Locks a removable tail panel to a drone's fuselage with one M3 screw. A rod and a pin already carry the panel's bending and twist.

- Datum: the screw's axis, which runs along the panel, and the face of a threaded insert in the fuselage.
- The fuselage skin's outer surface is 2.4 mm outboard of the insert's face, with a 7 mm hole on the axis.
- The panel's middle plane is 11 mm below the axis. Its upper surface stands 7.4 mm above that plane 28 mm ahead of the axis, and 1.7 mm above it 28 mm behind. The nylon root may be pocketed.
- The screw is driven from outboard with a hand key, at every rigging.
- Pull on the panel: about 12 N at 4 g. The screw's own tension must not load any glue.
- 400 a year.

The pull is small, but the screw is tightened at every rigging, and a nylon lug would creep under its head. I mill the fitting from 6061 bar in two set-ups and anodise it.

A 6.5 mm boss stands 5.15 mm out of the inner face, passes the skin's hole and seats on the insert. The screw squeezes boss and insert together, metal to metal, so its tension never reaches the bond. The boss also keeps the body clear of the fuselage skin.

The body is 12.7 mm wide. Its foot, 56 mm long, lies in the root's pocket and gives the glue length to resist turning. The foot's top is 8 mm over the panel's plane, so it stands about 0.6 mm out of the root in front and 6.3 mm at the rear. The middle rises to 16 mm, which leaves 3.3 mm above the 3.4 mm hole. The hump slopes down to the foot with 4 mm radii, since it stands in the airstream.

The part in OpenSCAD (millimetres):

```openscad
// Tail fitting. Its screw clamps the boss to the fuselage's insert, so the bond carries no preload; the root's pocket holds it on all sides.
//
// x runs along the panel's chord, y up from its middle plane, and z outboard from the middle of the body's width.
// The screw's axis lies at x = 0, y = 11, and the insert's face at z = -11.5.

$fn = 96;
eps = 0.01;

M3_CLEAR = 3.4;
FITTING = [12.7, 56, 15];
FITTING_AT = [44, -30];
FITTING_HOLE = 11;
FITTING_BOSS = 6.5;  // passes the fuselage's skin and seats on the insert

TAIL_LOCK_INSERT = 32.5;
FITTING_FLOOR = 0.5;
FITTING_SEAT = TAIL_LOCK_INSERT - FITTING_AT[0];  // the end of its boss

width = FITTING[0];
length = FITTING[1];
height = FITTING[2];
fillet = 4;

// A cylinder along z, from start to end.
module peg(diameter, start, end) {
    translate([0, FITTING_HOLE, start])
        cylinder(d = diameter, h = end - start);
}

// All corners are rounded but the two on the floor, where the rounded outline is cut off.
module profile() {
    low = FITTING_FLOOR - 2 * fillet;
    intersection() {
        offset(r = -fillet) offset(r = 2 * fillet) offset(delta = -fillet)
            polygon([
                [-length / 2, 8], [-length / 2, low], [length / 2, low], [length / 2, 8],
                [14, 8], [5, height + 1], [-5, height + 1], [-14, 8]
            ]);
        translate([-length, FITTING_FLOOR])
            square([2 * length, 2 * height]);
    }
}

difference() {
    union() {
        linear_extrude(width, center = true) profile();
        peg(FITTING_BOSS, FITTING_SEAT, 0);
    }
    peg(M3_CLEAR, FITTING_SEAT - eps, width);
}
```
